The welded frame inside each treadmill belt can lozenge in plan when a foot pushes sideways. Its front bay needs one bracing member.

The bay lies between two parallel cross members whose facing sides are 296 mm apart and 480 mm long. Heights are from the floor. Above the bay is a plywood deck with its underside at 475, which sags up to 3 mm under a landing foot and must never rest on the brace. Below is a motor whose top is at 446.

Sideways load on the bay is up to 1.2 kN, in either direction. The frame is weighed as a whole by load cells, so a footfall that reached the brace would still be weighed rightly, but it would bend the brace. Quantity: 50 a year.

One member that takes both push and pull is enough, so I run a hollow section diagonally across the bay. Between motor and sagging deck there are 26 mm of height. A 20 mm square tube fits with 4 mm below it and 5 mm above, which leaves 2 mm when the deck sags.

It crosses 420 mm of the 480 mm width, at 55° to the machine's length, and measures 514 mm along its axis. The 1.2 kN becomes 1,200/sin 55° = 1.5 kN along the tube. With a 2 mm wall that is about 11 MPa, far below buckling.

The tube is S235, sawn with parallel mitres so that both ends lie flat on the cross members for welding. A 4 mm hole in one side vents it, because the welds would otherwise seal hot air inside.

CAD program (build123d, mm):

```python
"""Front diagonal, about its own middle, which lies 460 above the floor. x runs along the tube, and z is upright."""

from math import atan2, cos, degrees, hypot, radians, sin
from build123d import *

CROSS_X = 400
RIB = (60, 60, 3)
RIB_X = (-805, 860)
TORQUE_RIB = (100, 180, 3)
BULKHEAD_T = 3
WINDOW = (152, 140)
DIAGONAL = (20, 20, 2)
DIAGONAL_RUN = 420
VENT_D = 4
SIDES = (-1, 1)
UP = (0, 0, 1)
TORQUE_X = CROSS_X - WINDOW[0] / 2 - TORQUE_RIB[0] / 2
BULKHEAD_X = CROSS_X + WINDOW[0] / 2
TORQUE_IN = TORQUE_X - TORQUE_RIB[0] / 2
BAYS = [(RIB_X[0] + RIB[0] / 2, -BULKHEAD_X - BULKHEAD_T), (-TORQUE_IN, TORQUE_IN), (BULKHEAD_X + BULKHEAD_T, RIB_X[1] - RIB[0] / 2)]  # each has a diagonal


def holes(points, d, depth, way=UP):
    """Holes that start at points in a face which looks along way."""
    for p in points:
        with Locations(Plane(p, z_dir=way)):
            Cylinder(d / 2, depth, align=(Align.CENTER, Align.CENTER, Align.MAX), mode=Mode.SUBTRACT)


def box_section(w, h, wall, plane=Plane.XY):
    """Cold-formed hollow section to EN 10219: the outside corners have twice the wall."""
    with BuildSketch(plane) as s:
        RectangleRounded(w, h, 2 * wall)
        RectangleRounded(w - 2 * wall, h - 2 * wall, wall, mode=Mode.SUBTRACT)
    return s.sketch


def mitred(section, length, angle):
    """A hollow section along x whose ends lie square to the machine when it is turned by angle."""
    extrude(box_section(*section, Plane.YZ), amount=length, both=True)
    for s in SIDES:
        split(bisect_by=Plane((s * length / 2, 0, 0), z_dir=(*lean(-s, 90 - angle), 0)))


def lean(length, angle, start=(0, 0)):
    """The point that lies length from start, angle off the upright."""
    return (start[0] + length * sin(radians(angle)), start[1] + length * cos(radians(angle)))


DIAGONALS = [(hypot(b - a, DIAGONAL_RUN), degrees(atan2(DIAGONAL_RUN, b - a))) for a, b in BAYS]  # length and angle
bay = 0

with BuildPart() as p:
    mitred(DIAGONAL, *DIAGONALS[bay])
    holes([(0, DIAGONAL[0] / 2, 0)], VENT_D, DIAGONAL[2], (0, 1, 0))  # vent for welding

result = p.part
```
